This fixed ring hangs a steered drive wheel from a vehicle and is the gear it steers against. Depths run down from the vehicle's flat face, angles from +X.

- Vehicle: eight M10 bolts from above, 310 mm circle, first at 22.5°.
- Balls: 40 of 16 mm on a 250 mm circle, 26.5 deep, round a 247 mm inner ring.
- Seal lips: 258.6 mm free diameter, 5 to 6 and 47 to 48 deep.
- Pinion: 24 teeth, module 2.5, 210 mm off axis, teeth 18 to 49 deep; ratio 6:1.
- Stop block at −90°: 9 mm thick, underside 54 deep, 32 mm wide on a 155 mm radius, spanning 34°, corners 5 mm, M6 thread in its middle.
- A plate turns 55 deep. A like block on it, its top 50 deep, starts opposite the stop block and meets it after 146° each way.

Loads: 24.5 kN weight, 3.3 kNm tilting, 7.2 kN at the teeth. Dusty hall, greased race. Our lathe does not take 360 mm. We need 300 a year.

A ratio of 6:1 on 24 teeth gives 144 teeth and 365 mm over the tips. That is too large for the lathe, so the ring is milled from a flame-cut blank of 42CrMo4 and then hobbed. The raceway is induction hardened and ground.

The ring is 49 mm high, which leaves 6 mm over the turning plate and 1 mm over the plate's block. Its teeth are 41 mm high and cover the pinion's whole face.

The raceway is two arcs of 8.3 mm radius that touch each ball at 45°, so one row takes weight and tilting. More than 17 mm of steel stays between it and the bolt holes. The bore is 253 mm at the race, 3 mm clear of the inner ring, and 257 mm at the ends, where it bends the seal lips by 0.8 mm.

The stop block sits 4 mm deep in a pocket with 0.1 mm of play. Its screw has 0.3 mm, so the pocket takes the blow.

The part in CadQuery (millimetres):

```python
"""Outer ring. Origin on the steering axis, in the underside; Z is up, and the vehicle's face is at z = 49."""

import math
import cadquery as cq

EDGE = 1
BREAK = 0.3                    # on cut edges that a hand meets
TAP_DRILL = {4: 3.3, 5: 4.2, 6: 5, 8: 6.8, 10: 8.5, 12: 11}
CLEAR = {5: 5.5, 6: 6.6, 8: 9, 10: 11}
COUNTERBORE = {5: 9.5, 6: 11, 8: 14, 10: 17}
MOUNT_Z = 480                  # the face that bolts to the vehicle, from the floor
STOP_ANGLE = 146

# Spur gear, 20 deg pressure angle; backlash comes off the tooth
MODULE, TEETH, BACKLASH = 2.5, 144, 0.1
PITCH_D, TIP_D = MODULE * TEETH, MODULE * (TEETH + 2)


def polar(r, angle):
    return r * math.cos(math.radians(angle)), r * math.sin(math.radians(angle))


def circle_of(pcd, count, start=0.0):
    return [polar(pcd / 2, start + k * 360 / count) for k in range(count)]


PLATE_TOP = 425
RING_LIFT = 6                  # of the outer ring over the top plate
RING_Z = PLATE_TOP + RING_LIFT
RING_H, RING_TEETH_H, RING_FACE_D, TOOTH_BEVEL = MOUNT_Z - RING_Z, 41, 350, 2
CHASSIS_PCD, CHASSIS_THREAD = 310, 15
CHASSIS_HOLES = circle_of(CHASSIS_PCD, 8, 22.5)
SEAL_OUT_D = 257
RACE_D, RACE_GAP, RACE_W, RACE_R, RACE_PLAY = 250, 3, 33, 8.3, 0.02      # four-point raceway
BALL_D = 16
RACE_LOW = 12                  # from the top plate to the lower seal's seat
RACE_Z, RACE_HIGH = RACE_LOW + RACE_W / 2, RACE_LOW + RACE_W
LIMIT_AT = (0, -CHASSIS_PCD / 2)
LIMIT_ARC = 180 - STOP_ANGLE
LIMIT_W = 32
LIMIT_CORNER = 5
LIMIT_SUNK = 4
LIMIT_PLAY = 0.1
LIMIT_SEAT = 27
_low, _high = RACE_LOW - RING_LIFT, RACE_HIGH - RING_LIFT
_seal, _tip, _face, _race = SEAL_OUT_D / 2, TIP_D / 2, RING_FACE_D / 2, (RACE_D + RACE_GAP) / 2
OUTER_RING = [(_seal + EDGE, 0), (_tip - EDGE, 0), (_tip, EDGE),
              (_tip, RING_TEETH_H - TOOTH_BEVEL), (_tip - TOOTH_BEVEL, RING_TEETH_H), (_face, RING_TEETH_H),
              (_face, RING_H - EDGE), (_face - EDGE, RING_H), (_seal + EDGE, RING_H), (_seal, RING_H - EDGE),
              (_seal, _high), (_race, _high), (_race, _low), (_seal, _low), (_seal, EDGE)]


def flank(r):
    """Half the angle that a tooth spans at radius r, in degrees."""
    alpha = math.radians(20)
    at_r = math.acos(PITCH_D / 2 * math.cos(alpha) / r)
    thick = MODULE * math.pi / 2 - BACKLASH
    return math.degrees(thick / PITCH_D + math.tan(alpha) - alpha - math.tan(at_r) + at_r)


def tooth_gap():
    """What the cutter takes between two teeth, on +X. It runs a little past the blank's tips."""
    root, top = PITCH_D / 2 - 1.25 * MODULE, PITCH_D / 2 + 1.05 * MODULE
    points = [(r, 180 / TEETH - flank(r)) for r in (root, (root + top) / 2, top)]
    low, high = ([polar(r, side * a) for r, a in points] for side in (-1, 1))
    return (
        cq.Workplane("XY")
        .moveTo(*low[2])
        .threePointArc(low[1], low[0])
        .lineTo(*high[0])
        .threePointArc(high[1], high[2])
        .close()
        .extrude(RING_TEETH_H)
    )


RACE_OFFSET = (RACE_R - BALL_D / 2 - RACE_PLAY) / math.sqrt(2)   # of each arc's centre from the ball's


def raceway(z):
    """Gothic arch: four arcs that touch the ball at 45 deg."""
    tip = math.sqrt(RACE_R ** 2 - RACE_OFFSET ** 2) - RACE_OFFSET
    corners = [(RACE_D / 2 + x, z + y) for x, y in circle_of(2 * tip, 4)]
    middles = [(RACE_D / 2 + x, z + y) for x, y in circle_of(BALL_D + 2 * RACE_PLAY, 4, 45)]
    arch = cq.Workplane("XZ").moveTo(*corners[0])
    for middle, end in zip(middles, corners[1:] + corners[:1]):
        arch = arch.threePointArc(middle, end)
    return arch.close().revolve(360, (0, 0, 0), (0, 1, 0))


def limit_pocket(play):
    """The ends point at the steering axis, so that two blocks meet face to face."""
    apex = play / math.sin(math.radians(LIMIT_ARC / 2))
    ends = [polar(CHASSIS_PCD, s * LIMIT_ARC / 2 - 90) for s in (-1, 1)]
    sector = (
        cq.Workplane("XY")
        .polyline([(0, apex), *((x, y + apex) for x, y in ends)])
        .close()
        .extrude(LIMIT_SUNK)
    )
    return (
        cq.Workplane("XY")
        .circle((CHASSIS_PCD + LIMIT_W) / 2 + play)
        .circle((CHASSIS_PCD - LIMIT_W) / 2 - play)
        .extrude(LIMIT_SUNK)
        .intersect(sector)
        .edges("|Z")
        .fillet(LIMIT_CORNER + play)
    )


part = (
    cq.Workplane("XZ")
    .polyline(OUTER_RING)
    .close()
    .revolve(360, (0, 0, 0), (0, 1, 0))
    .cut(raceway(RACE_Z - RING_LIFT))
)
part = (
    part.copyWorkplane(cq.Workplane("XY", origin=(0, 0, RING_H)))
    .pushPoints(CHASSIS_HOLES)
    .cboreHole(TAP_DRILL[10], 10, CHASSIS_THREAD)
    .pushPoints([LIMIT_AT])
    .cboreHole(CLEAR[6], COUNTERBORE[6], LIMIT_SEAT)
    .cut(limit_pocket(LIMIT_PLAY))
)

# The rims of the holes and the pocket, not those of the ring itself
part = part.faces("<Z or >Z").edges().filter(lambda e: e.Length() < SEAL_OUT_D).chamfer(BREAK)

# After hobbing, both ends of every tooth have their edges broken by BREAK; they are drawn square
gap = tooth_gap().val()
result = (
    part.copyWorkplane(cq.Workplane("XY"))
    .polarArray(0, 180 / TEETH, 360, TEETH)
    .cutEach(lambda loc: gap.moved(loc))
)
```
